Two actuators that lift a robot's arm push down on its hull floor with 2.62 kN each, 60 mm either side of the middle, and this upright web carries that push to the side walls, 154 mm from the middle. It is joined to the 4 mm aluminium floor, to both walls and to the front edge of a 10 mm floor bar, and it also closes the front of a drained sump 198 mm wide with sides 28 mm high. Measured from the actuators' foot pins, a battery strap 30 mm wide ends 43 mm ahead on the middle line, and at 106 to 113 mm from the middle two chain idlers, 61 mm across their teeth, turn about points 10 mm ahead and 44.5 mm above the floor. Thirty a year, wet.

The web is a beam from wall to wall: 2.62 kN × 94 mm gives 246 N m between the actuators. In 8 mm plate, 55 mm high, it has 8 × 55² / 6 = 4,030 mm³, so 61 MPa even without help from bar and floor. Welded 6061 yields at about 96 MPa, which is why I choose it here.

A straight web can't pass both neighbours at this depth: behind the strap it would run into the idlers' teeth. So it is laser-cut and bent once by 14° in the middle, with its ends swept forward. It then clears the strap by 2 mm and the teeth by over 3 mm, with no notch. The inside radius of 40 mm holds the strain at the skin to 4/44, or 9%.

The moment falls to nothing at the walls, so the top slopes from 55 mm at the actuators to 30 mm there. That still covers the sump's sides.

CAD program (CadQuery, mm):

```python
"""Sump front. Shuts the sump, and runs on to both walls as the floor bar's web. Here x is up, and z forward from the left leg; the origin is on the floor at the middle line, 31 mm ahead of the actuators' foot pins"""

import math
import cadquery as cq

HULL_Y = 160
WALL = 6
INNER_Y = HULL_Y - WALL
WEB_T = 8
WEB_HS = (30, 55)
WEB_SWEEP, WEB_BEND = 7, 40  # it passes behind the battery's strap, and ahead of the front idlers
LIFT_Y = 60


def polar(r, angle, x=0, y=0):
    return x + r * math.cos(math.radians(angle)), y + r * math.sin(math.radians(angle))


leg, (low, high) = INNER_Y / math.cos(math.radians(WEB_SWEEP)), WEB_HS
end = polar(leg, 2 * WEB_SWEEP)
inner_bend = (-WEB_T * math.tan(math.radians(WEB_SWEEP)), WEB_T)

front = (
    cq.Workplane("YZ")
    .polyline([(-leg, 0), (0, 0), end, polar(WEB_T, 90 + 2 * WEB_SWEEP, *end), inner_bend, (-leg, WEB_T)])
    .close()
    .extrude(high)
)
front = front.edges(cq.selectors.NearestToPointSelector((high / 2, 0, 0))).fillet(WEB_BEND + WEB_T)
front = front.edges(cq.selectors.NearestToPointSelector((high / 2, *inner_bend))).fillet(WEB_BEND)

# the top slopes down to the walls
slope = cq.Workplane("XY").polyline([(high, LIFT_Y), (high, leg), (low, leg)]).close().extrude(WEB_T)
front = front.cut(slope.mirror("XZ")).cut(slope.rotate((0, 0, 0), (1, 0, 0), 2 * WEB_SWEEP))

result = front
```
